In each landing leg of a light aircraft a post slides up 60 mm against a spring; twenty are needed a year. Its foot is welded to a level 38 mm cross tube, whose axis is the datum. The post runs in a plastic bush of 36.6 mm bore from 105 to 260 mm up, and an M6 bolt fixed in the leg, parallel to the cross tube, crosses it at 246 mm. The bolt holds a 29.5 mm piston that presses on a 25 mm spring inside the post, and the post must hang from this bolt in flight against 350 N. The frame is 330 mm up. At full stroke the leg carries 1,850 N, which acts about 150 mm to one side of the post, square to the cross tube.

Bush and piston leave room for a stock 36 x 3 mm tube, with 0.6 mm of play outside and 0.5 inside. The off-centre landing bends it with 278 N m; its section modulus is 2,370 mm³, so the foot sees 117 MPa, slightly more than the 110 or so that welded 6061 bears. There is no room for more wall, and if the foot stayed as welded, a landing at full stroke could leave it bent. So post and cross tube are welded with 4643 filler, then solution-treated, quenched, straightened and aged to T6 again. That lifts the yield at the foot to about 240 MPa, twice the stress. Nothing may be welded near the foot after that.

The bolt needs a slot in both walls, 6.4 mm wide, with 60 mm of travel. It faces along the cross tube, so it lies on the neutral axis of that bending. In flight the slot's upper end rests on the bolt, with 11 mm of tube left above it to carry the 350 N.

The post ends 260 mm up, so it fills the whole bush when extended and still clears the frame by 10 mm at full stroke. It is sawn from tube, its foot is cut to a 38.2 mm saddle that fits the cross tube for welding, and the slots are milled.

CAD program (CadQuery, mm):

```python
"""Gear post. STUB_TOP, STUB_FROM and LEG_BOLT_Z are heights above the ground, which lies 20 below the cross tube's axis; the solid's own z = 0 lies 7 above that axis. The cross tube runs along x."""

import cadquery as cq

FOOT_D = 40
AXLE_D = 38
STUB_D, STUB_WALL, STUB_TOP, STROKE, LEG_BOLT_Z, SLOT_W = 36, 3, 280, 60, 266, 6.4  # the post slides in the leg, with 155 of overlap

STUB_FROM = FOOT_D / 2 + 7


def cope(z, d):
    """A hole saw across a tube's end."""
    return cq.Workplane("YZ").center(0, z).circle(d / 2).extrude(STUB_D, both=True)


def post_slot():
    """In the plane of y and z. The post hangs on the leg's bolt by its top; its foot ends the stroke."""
    top = LEG_BOLT_Z - STUB_FROM - (SLOT_W - 6) / 2
    return (
        cq.Workplane("YZ")
        .center(0, top - STROKE / 2)
        .slot2D(STROKE + SLOT_W, SLOT_W, 90)
        .extrude(STUB_D, both=True)
    )


# 6061-T6; welded to the cross tube with 4643 filler, then both are solution-treated, quenched, straightened and aged to T6 again
post = (
    cq.Workplane("XY")
    .circle(STUB_D / 2)
    .circle(STUB_D / 2 - STUB_WALL)
    .extrude(STUB_TOP - STUB_FROM)
    .cut(cope(FOOT_D / 2 - STUB_FROM, AXLE_D + 0.2))
    .cut(post_slot())
)

result = post
```
